Design the sliding leg that carries one levelling foot of a free-standing lifting arm. It slides along the deck's diagonal in a guide that is 52 mm square inside and ends 532 mm from the deck's centre. The foot, on an M20 stem, must stand at 745, 900 or 1,115 mm from the centre, and at the outermost place it pushes up with 3.3 kN. Two things in the deck stay put: an M8 stop screw at 505 mm, which dips 6 mm into the top of the guide and must limit the travel both ways, and an 8 mm locking pin at 470 mm, which drops through from above. Four legs share the deck, and right in, none may come closer than 25 mm to the centre. It is used indoors, 240 a year.

Bending at the guide's mouth decides the section. Right out, the foot is 583 mm beyond it, so 3.3 kN gives 1.9 kN m. I take 50 × 50 × 5 mm square tube. The stop slot runs through the upper wall at that very place, and with it the stress is about 190 MPa. In S235 that would leave little, so the tube is S355.

With the foot in the middle place the leg runs from 185 to 932 mm. Pushed right in, its end is 30 mm from the centre and clears its neighbours. Pulled right out, 132 mm stays in the guide.

The 9 mm slot is cut on the mill, and its ends meet the stop screw at both limits. Three 8.5 mm holes, at 255, 470 and 625 mm, take the locking pin in the three places. The last two lie under the slot, so there only the lower wall holds the pin. The foot's stem passes through a 22 mm hole.

CAD program (CadQuery, mm):

```python
"""Outrigger."""

import cadquery as cq

CLEAR = {4: 4.5, 5: 5.5, 6: 6.6, 8: 9, 10: 11, 12: 13.5, 16: 17.5, 20: 22}
TUBE_R = 6
SQUARE = 50
SQUARE_WALL = 5
LEG_FROM, LEG_TO, FOOT_AT = 185, 932, 900
LEG_STOP_AT, LEG_OUT, LEG_IN, LEG_SLOT = 505, 215, 155, 9      # travel from the drawn place
LEG_PIN_AT = 470
LEG_PIN_HOLE = 8.5
LEG_HOLES = [(LEG_PIN_AT + travel, 0) for travel in (-LEG_OUT, 0, LEG_IN)]
LEG_SLOT_AT = (LEG_STOP_AT - LEG_OUT + (LEG_SLOT - 8) / 2, LEG_STOP_AT + LEG_IN - (LEG_SLOT - 8) / 2)     # its ends meet the M8 stop screw


def rounded_bar(size, radius):
    return (
        cq.Workplane("YZ", origin=(LEG_FROM, 0, 0))
        .rect(size, size)
        .extrude(LEG_TO - LEG_FROM)
        .edges("|X")
        .fillet(radius)
    )


piece = (
    rounded_bar(SQUARE, TUBE_R)
    .cut(rounded_bar(SQUARE - 2 * SQUARE_WALL, TUBE_R - SQUARE_WALL))
    .copyWorkplane(cq.Workplane("XY", origin=(0, 0, SQUARE / 2)))
    .pushPoints([(sum(LEG_SLOT_AT) / 2, 0)])
    .slot2D(LEG_SLOT_AT[1] - LEG_SLOT_AT[0] + LEG_SLOT, LEG_SLOT)
    .cutBlind(-2 * SQUARE_WALL)
    .pushPoints([(FOOT_AT, 0)])
    .hole(CLEAR[20])
    .pushPoints(LEG_HOLES)
    .hole(LEG_PIN_HOLE)
)

result = piece
```
